A spring strut presses a mobile robot's drive wheel to the floor, and its front end hangs between two lever links, 21 mm apart, that fold over centre to load the spring. This part stands between the links on a steel floor plate and carries their 10 mm pivot pin 67 mm above it, plus a 10 mm locking pin 80 mm further forward and 35 mm lower. With the links shut, the strut's eye (22 mm across, 20 wide) lies 30 mm behind the pivot and 3 above it, pushing forward with up to 1.75 kN; as they open, the eye swings 64 degrees downward round the pivot. Shut, each link rests on the floor plate with a foot that reaches from 18 mm ahead of the locking pin to 6 behind it. Yearly need: 400.

The links leave 21 mm, so a 20 mm plate of S235 fills the gap with 0.5 on each side and needs no spacers. It is laser cut, jig drilled and welded to the floor. Beside its front 28 mm the links' feet come down with only that 0.5 to spare, and a weld there would keep them from shutting. So 4 mm fillets run across both ends and along only the rear 55 mm of each side; the two side welds alone bear the spring's 117 N m at about 42 MPa.

The eye's path sets the shape. When the links are open, the eye hangs about 26 mm below the pivot and 16 behind it. A straight rear edge under the head would be in its way, so the foot's rear face stands 8 mm ahead of the pivot and only the head reaches back.

The head's rounded corners stay within 16.4 mm of the pivot. The eye's near edge passes at 30.1 - 11 = 19.1, so 2.7 mm remain.

The foot is 94 mm long, enough to take in the locking pin. The spring's moment, 1,750 x 67 = 117 N m, gives only 4 MPa there.

The part in CadQuery (millimetres):

```python
"""Toggle lug. x = 0 is the drive axle, with the robot's front at -x; z = 0 is the ground, 30 below the top of the floor plate."""

import cadquery as cq

FLOOR_Z = 30
EYE_W = 20
PIN_D = 10
TOGGLE_PIVOT, TOGGLE_LOCK = (-315, 97), (-395, 62)  # the pivot lies 3 below the spring's line, past centre

(x, z), (u, v) = TOGGLE_PIVOT, TOGGLE_LOCK
corners = [
    (u - 22, FLOOR_Z, 0),
    (x - 8, FLOOR_Z, 0),
    (x - 8, z - 14, 8),
    (x + 14, z - 14, 10),
    (x + 14, z + 15, 10),
    (x - 14, z + 15, 20),
    (u - 22, v + 12, 14),
]

lug = (
    cq.Workplane("XZ")
    .polyline([(cx, cz) for cx, cz, radius in corners])
    .close()
    .pushPoints([TOGGLE_PIVOT, TOGGLE_LOCK])
    .circle(PIN_D / 2)
    .extrude(EYE_W / 2, both=True)
)
for cx, cz, radius in corners:
    if radius:
        lug = lug.edges(cq.selectors.NearestToPointSelector((cx, 0, cz))).fillet(radius)

result = lug
```
